Design the lid of a stacker crane's wheel housing. The crane has two such housings, and one also carries the electrical cabinet.

Measure from the wheel's axle, y toward the mast:
- Two side plates, 19 thick with outer faces at x = ±170, end in level top edges 300 above the axle. They run from y = -311 to 331.
- An upright flange plate closes the housing at y = 331 and rises 20 above those edges.
- At the other end a nose piece is bolted on and comes off for wheel changes.
- On one housing, two cabinet bearers 32 wide cross the lid at y = -245 and 15. They bring about 220 kg, and the cabinet covers everything up to y = 95.

The wheel is 400 in diameter with an 80 wide tread. Fitters must be able to see the tread without dismantling anything. Yearly need: 40, all alike.

The lid ties the two side plates together and gives the cabinet's bearers a seat to be welded to. The bearers cross both side plates, so most of the 220 kg goes straight down into them, and 9.53 mm S355 plate is ample.

It is 324 wide. Each edge stops 8 short of the side plate's outer face, which leaves a ledge for a fillet weld. Lengthwise it meets the flange plate and ends 2 short of the side plates at the nose.

The tread is inspected through a 140 square window with corners of 20, centred at y = 220. There it lies behind the cabinet and clear of both bearers, and the wheel's rim passes below its near edge. Outline and window are laser cut in one go. The second housing gets the same lid.

The part in FreeCAD (millimetres):

```python
"""Housing top. x and y count from the wheel's axle; z = 0 is the lid's underside, 300 above it."""

import FreeCAD as App
import Part
from FreeCAD import Vector

T10 = 9.53
T19 = 19.05
HOUSING_W = 340
NOSE, TAIL = 330, 350  # from the axle to the housing's two ends


def block(x0, x1, y0, y1, z0, z1, r=0):
    box = Part.makeBox(x1 - x0, y1 - y0, z1 - z0, Vector(x0, y0, z0))
    if r:
        upright = [e for e in box.Edges if e.BoundBox.ZLength > (z1 - z0) / 2]
        box = box.makeFillet(r, upright)
    return box


part = block(-HOUSING_W / 2 + 8, HOUSING_W / 2 - 8, T19 + 2 - NOSE, TAIL - T19, 0, T10)
part = part.cut(block(-70, 70, 150, 290, 0, T10, 20))  # to look at the tread

result = part
Part.show(result)
```
